Two fans draw warm air out through the top of a cabinet's rear wall. Design the removable panel that closes this opening and carries them.

Take the cabinet's centreline, level with the lower screws, as datum. The posts have M5 threads at 322.5 either side, at heights 0 and 160; they are set in a welded frame, so allow them about a millimetre of error. The fans are 120 x 120 x 38 with a 115 mm air bore, weigh 0.3 kg each and hang inside at 150 either side and 79 up, on M4 screws 105 apart in a square. A wire guard shares those screws outside. The cabinet holds 380 V mains, so an earth strap from the post ends on an M6 weld stud on the panel's inner face, 235 to the left as seen from inside and 135 up. The cabinet is 685 wide; the panel below ends at -42, and the cabinet's top is at 215. Indoor air, 60 panels a year.

This is a flat cover with under a kilogram of fans on it, so I laser cut it from 2 mm DC01, weld on the earth stud and powder coat it with the stud masked: paint on panel and posts would leave the screws no sure earth. The program draws the sheet without its stud. With four screws into the posts and so little load, it needs no folded edges.

It measures 669 x 245 mm with 3 mm corners, from -38 to 207. That leaves 4 mm to the panel below and 8 mm to each side of the cabinet.

The air holes are 115 mm, the same as the fans' own bore, so the sheet does not choke them. Four 4.5 mm holes on a 105 square surround each one, with over 14 mm of sheet left between screw hole and air hole. The post holes are 7 mm for M5: one millimetre all round takes up the error of the welded frame.

The part in FreeCAD (millimetres):

```python
"""Fan panel, without its earth stud.

x starts at the cabinet's centreline and y at the floor: the lower screws, the brief's datum, lie at y = 1235. The outer face is z = 0.
"""

import FreeCAD as App
import Part
from FreeCAD import Vector

BOTH = (-1, 1)
CLEAR = {3: 3.4, 4: 4.5, 5: 5.5, 6: 6.6, 8: 9}
WIDE = {3: 4, 4: 5.5, 5: 7, 6: 8, 8: 11}  # clearance holes over welded frames and across bends
WIDTH = 685
HALF = WIDTH / 2
SKIN = 2
POST = 40
POST_X = HALF - POST / 2
DECK_Z = 1195
REAR_W = 669  # rear panels
FAN_PANEL_ZS = (DECK_Z + 2, 1442)
FAN_SCREW_ZS = (1235, 1395)
FAN_XS = (-150, 150)
FAN_Z = 1314
FAN_HOLES = 105
FAN_BORE = 115


def corners(a, b, u=0, v=0):
    """The corners of a rectangle a x b about (u, v)."""
    return [(u + i * a / 2, v + j * b / 2) for j in BOTH for i in BOTH]


def drill(shape, d, depth, mouths):
    return shape.cut([Part.makeCylinder(d / 2, depth, Vector(x, y, 0)) for x, y in mouths])


def slab(a, b, radius, t, middle):
    """A rectangle with round corners, extruded over t."""
    x, y = middle
    box = Part.makeBox(a, b, t, Vector(x - a / 2, y - b / 2, 0))
    upright = [e for e in box.Edges if e.BoundBox.ZLength > t / 2]
    return box.makeFillet(radius, upright)


def rear_sheet(zs, screw_zs, t):
    sheet = slab(REAR_W, zs[1] - zs[0], 3, t, (0, sum(zs) / 2))
    return drill(sheet, WIDE[5], t, [(s * POST_X, z) for s in BOTH for z in screw_zs])


panel = rear_sheet(FAN_PANEL_ZS, FAN_SCREW_ZS, SKIN)
for x in FAN_XS:
    panel = drill(panel, FAN_BORE, SKIN, [(x, FAN_Z)])
    panel = drill(panel, CLEAR[4], SKIN, corners(FAN_HOLES, FAN_HOLES, x, FAN_Z))

result = panel
Part.show(result)
```
